This is the left wing panel of a hand-launched model aeroplane of up to 1.5 kg. Positions are from the centre plane outward (y), the trailing edge forward (x) and the flat underside up (z). It continues a fuselage stub 192 mm in chord and 21 thick that ends at y 66, with a 2 mm rib between. Behind x 47 the stub already ends at y 29.5, without a rib, and the panel's trailing edge runs in to y 31. Two carbon sleeves are built in: 9 mm at x 140, z 10.5, out to y 338; and 7 mm at x 63, z 7, out to y 590. A latch, 10 wide at x 157, reaches in to y 76. The aileron hinges on the top skin at x 45, from y 237 to 500, and is driven by a 22.5 × 12 mm servo near y 340, whose lead runs to a plug at x 116 in the root. Lift is 29 N; at least 9.5 dm² is needed within y 750. An owner may later cut a flap free inboard of the aileron. Build 1,500 yearly.

Lightness settles the material. The panel holds about 1.5 l, so solid EPO bead foam at 60 g/l weighs some 90 g with its aileron. It is steam-moulded round the two sleeves, which cradles in the mould hold in place.

The sleeves carry the bending. Where the front one ends, with the lift even along the span, 15.5 N acts 156 mm further out, and the rear sleeve alone sees 2,420 N mm / 15.5 mm³ = 156 MPa.

The chord stays at 192 mm to y 500, so the aileron's hinge is straight. It then tapers to a drooped tip at y 650, for 10.7 dm². The rear sleeve's outer end sets the taper's thickness, as moulded foam needs 3 mm round it. The section at y 628 keeps 0.95 of its height over the 3 mm trailing edge, and its underside rises 0.5 mm, which leaves at least 3.1 mm above the sleeve and below it at y 590. With 0.8 of the height and a rise of 1 mm, the panel would be about 1 g lighter, but the foam would thin to 2.4 mm above the sleeve and 2.8 mm below.

The pockets for servo, lead and plug open downward, for a plain mould; the latch's opens at the root. The servo lies on its side in a 12 mm deep pocket, flush with the underside, and a straight groove leads its wires to the root. The aileron's bay is 1.5 mm longer than the aileron at each end, and its flank leans 15° for the hinge. A 5 mm deep score marks the later flap's line.

CAD program (CadQuery, mm):

```python
"""Left wing."""

import math
import cadquery as cq

SPAN = 1300
GLUE = 0.1  # bond line
CHORD, ROOT_Y, FLAP_Y, KINK_Y = 192, 66, 31, 500
EDGE_T = 3  # the least wall of moulded foam
NOSE_Z, KNEE, RAMP = 8.5, 124, (56, 12.8)
WING_BACK = [(94, 18), (133, 21), (169, 18)]
# y, trailing edge, leading edge, share of the thickness, rise, droop; the taper keeps EDGE_T of foam round the rear sleeve's end
TAPER_ROWS = [(KINK_Y, 0, CHORD, 1, 0, 0), (628, 20, 154, 0.95, 0.5, 0)]
TIP_ROWS = [TAPER_ROWS[-1], (637, 21, 151, 0.93, 0.5, 1.5), (643, 22, 147, 0.88, 0.5, 6), (647, 23, 141, 0.78, 0.5, 10), (SPAN / 2, 24, 130, 0.57, 0.5, 10)]
AILERON_X, AILERON_Y, AILERON_HORN_Y = 45, (237, KINK_Y), 360
RAMP_SLOPE = (RAMP[1] - EDGE_T) / RAMP[0]
AILERON_T = EDGE_T + RAMP_SLOPE * AILERON_X
FLAP_NOTCH, FLAP_SCORE = (105, 195, 3), (5, 5)  # from, to, depth; width, depth
FLAP_MARKS = [(98, 133, 22, 34), (97, 131, 34, 6), (112, 142, 10, 3), (29, 126, 22, 25), (29, 206, 12, 10)]
WING_LEAD_X = 116
PLUG_Z = 6
GROOVE_W = 2.4
GROOVE_H = 4
HOLDER_W = 12.8
HOLDER_L = 16
HOLDER_ROOF = 3.5
RIB_T = 2

# carbon sleeves moulded into the panel: x, z, diameter, y of the sleeve's outer end,
# where the mould cradles the sleeve; at the last a pin holds it down
MAIN_SPAR = (140, 10.5, 9, 338, (201, 329))
REAR_SPAR = (63, 7, 7, 590, (80, 120, 217, 400, 576))
SADDLE_CHEEK, SADDLE_W, SADDLE_DEPTH, HOLD_DOWN_D = 4, 4, 0.6, 2.5

LATCH_W = 10
LATCH_ROOM = 0.3
LATCH_X, LATCH_Z = 157, 6  # z of the rib's edge that the barb catches
LATCH_ARM, LATCH_BARB, LATCH_LIFT = 3.4, 1.2, 1.6
LATCH_CATCH = ROOT_Y + RIB_T + 0.5  # y of the barb's face
LATCH_NOSE = 7  # from there to the tip
HINGE_GAP = 0.5
HINGE_ROOT = 0.6
HINGE_BEVEL = 15
END_GAP = 1.5
SERVO_L = 22.5
SERVO_T = 12
SERVO_H = 22
SERVO_NOSE = 6
SERVO_TOP = -8
LUG_L = 32
LUG_T = 2
LUG_Z = -13
ARM_R = 15
HORN_H = 14
LINK_L = 17
ROD_IN = 7
LONG_ROD = 38

# the servo's shaft, from the four-bar of servo arm, pushrod and horn
DROP = ARM_R - HORN_H - SERVO_T / 2
SHAFT_X = AILERON_X + math.sqrt((LONG_ROD + 2 * (LINK_L - ROD_IN)) ** 2 - DROP**2)


def block(x0, x1, y0, y1, z0, z1):
    return cq.Workplane(origin=(x0, y0, z0)).box(x1 - x0, y1 - y0, z1 - z0, centered=False)


def wing_section(y, rear=0, front=CHORD, share=1, rise=0, droop=0):
    """Flat below, with a straight ramp on top that carries the hinge tape."""
    def at(x, z):
        return (rear + (front - rear) * x / CHORD, rise + z)

    ramp, *back = [at(x, EDGE_T + (z - EDGE_T) * share) for x, z in (RAMP, *WING_BACK)]
    nose, knee, edge = at(CHORD, NOSE_Z * share), at(KNEE, -droop), at(0, EDGE_T)
    slope = cq.Vector(ramp[0] - edge[0], ramp[1] - edge[1], 0).normalized()
    section = (
        cq.Workplane("XZ", origin=(0, y, 0))
        .moveTo(*knee)
        .lineTo(*at(0, 0))
        .lineTo(*edge)
        .lineTo(*ramp)
        .spline([*back, nose], tangents=[slope, cq.Vector(0, -0.8, 0)], scale=False, includeCurrent=True)
        .bezier([at(CHORD, 2 * share), at(160, -droop), knee], includeCurrent=True)
        .wire()
    )
    # clean joins the back and the nose into one smooth curve
    face = cq.Face.makeFromWires(section.val())
    return cq.Compound.makeCompound([face]).clean().Faces()[0]


def flank(depth):
    """Half the width of the hinge's V, so far under the tape."""
    return HINGE_GAP + (depth - HINGE_ROOT) * math.tan(math.radians(HINGE_BEVEL))


def behind_hinge(start, end):
    """All behind the fixed flank of the hinge's V, from start to end along the span."""
    depth, reach = 22, 80
    points = [(HINGE_GAP, -2), (HINGE_GAP, HINGE_ROOT), (flank(depth), depth), (-reach, depth), (-reach, -2)]
    section = cq.Plane((AILERON_X, start, AILERON_T), (1, 0, 0), (0, 1, 0))  # x ahead, y down
    return cq.Workplane(section).polyline(points).close().extrude(end - start)


def servo_pocket():
    """Grips case and lugs, and leaves room for the arm's swing."""
    front, rear, bottom = SERVO_NOSE + GLUE, SERVO_NOSE - SERVO_L - GLUE, SERVO_TOP - SERVO_H - GLUE
    ear, low, high, swing, top = (LUG_L - SERVO_L) / 2, LUG_Z - LUG_T / 2 - GLUE, LUG_Z + LUG_T / 2 + GLUE, 13, 7
    points = [(rear, bottom), (front, bottom), (front, low), (front + ear, low), (front + ear, high), (front, high), (front, -5), (swing, -5), (swing, top),
              (-swing, top), (-swing, SERVO_TOP + GLUE), (rear, SERVO_TOP + GLUE), (rear, high), (rear - ear, high), (rear - ear, low), (rear, low)]
    return cq.Workplane(origin=(SHAFT_X, AILERON_HORN_Y, SERVO_T)).polyline(points).close().extrude(-20)


def groove(start, end):
    """An open channel for a lead, whose floor runs from start to end."""
    way = end - start
    floor = cq.Plane((start + end) * 0.5, way.normalized(), (0, 0, -1))
    return cq.Workplane(floor).box(way.Length + 2, GROOVE_W, 20, centered=(True, True, False))


def spar_room(x, z, d, end, cradles):
    return cq.Workplane(cq.Plane((x, 0, z), (0, 0, -1), (0, 1, 0))).circle(d / 2).extrude(end)


def saddles(x, z, d, end, cradles):
    half = d / 2 + SADDLE_CHEEK
    return [block(x - half, x + half, y - SADDLE_W / 2, y + SADDLE_W / 2, -15, z - d / 2 + SADDLE_DEPTH) for y in cradles]


def hold_down(x, z, d, end, cradles):  # the mark of the mould's pin
    return cq.Workplane(origin=(x, cradles[-1], z)).circle(HOLD_DOWN_D / 2).extrude(15)


def wing_form():
    inner = cq.Solid.extrudeLinear(wing_section(FLAP_Y), cq.Vector(0, KINK_Y - FLAP_Y, 0))
    taper = cq.Solid.makeLoft([wing_section(*row).outerWire() for row in TAPER_ROWS], True)
    tip = cq.Solid.makeLoft([wing_section(*row).outerWire() for row in TIP_ROWS])
    return cq.Workplane(obj=inner).union(cq.Workplane(obj=taper)).union(cq.Workplane(obj=tip))


def wing_lead():
    """The floor of the lead's groove, from servo to plug."""
    start = cq.Vector(SHAFT_X + SERVO_NOSE - 3, AILERON_HORN_Y + SERVO_TOP - SERVO_H, GROOVE_H)
    return start, cq.Vector(WING_LEAD_X, ROOT_Y + HOLDER_L + 6, GROOVE_H)


def wing_pockets():
    """All that the lower half of the mould forms in the left panel."""
    root = ROOT_Y + RIB_T
    score = [(AILERON_X - FLAP_SCORE[0] / 2, -1), (AILERON_X + FLAP_SCORE[0] / 2, -1), (AILERON_X + 0.5, FLAP_SCORE[1]), (AILERON_X - 0.5, FLAP_SCORE[1])]
    return [
        behind_hinge(AILERON_Y[0] - END_GAP, AILERON_Y[1] + END_GAP),
        servo_pocket(),
        groove(*wing_lead()),
        block(WING_LEAD_X - HOLDER_W / 2 - GLUE, WING_LEAD_X + HOLDER_W / 2 + GLUE, root - 1, ROOT_Y + HOLDER_L + GLUE, -1, PLUG_Z + HOLDER_ROOF + GLUE),
        block(WING_LEAD_X - GROOVE_W, WING_LEAD_X + GROOVE_W, root, ROOT_Y + HOLDER_L + 6, -1, PLUG_Z + GROOVE_H / 2),
        cq.Workplane("XZ", origin=(0, root + 2, 0)).polyline(score).close().extrude(root - AILERON_Y[0]),
        *[block(x - long / 2, x + long / 2, y - wide / 2, y + wide / 2, -1, 0.8) for x, y, long, wide in FLAP_MARKS],
        *saddles(*MAIN_SPAR), *saddles(*REAR_SPAR),
    ]


def barb_pocket():
    """Room for the latch along the span."""
    half = LATCH_W / 2 + LATCH_ROOM
    return block(LATCH_X - half, LATCH_X + half, ROOT_Y, LATCH_CATCH + LATCH_NOSE + 1,
                 LATCH_Z - LATCH_BARB - LATCH_ROOM, LATCH_Z + LATCH_ARM + LATCH_LIFT + LATCH_ROOM)


def make_left_wing():
    wing = wing_form()
    wing = wing.cut(block(-1, FLAP_NOTCH[2], *FLAP_NOTCH[:2], -1, 2 * EDGE_T))
    wing = wing.cut(block(AILERON_X + 1.5, CHORD + 1, 0, ROOT_Y + RIB_T, -1, 30))
    for pocket in wing_pockets():
        wing = wing.cut(pocket)
    for room in (barb_pocket(), spar_room(*MAIN_SPAR), spar_room(*REAR_SPAR), hold_down(*MAIN_SPAR), hold_down(*REAR_SPAR)):
        wing = wing.cut(room)
    return wing


result = make_left_wing()
```
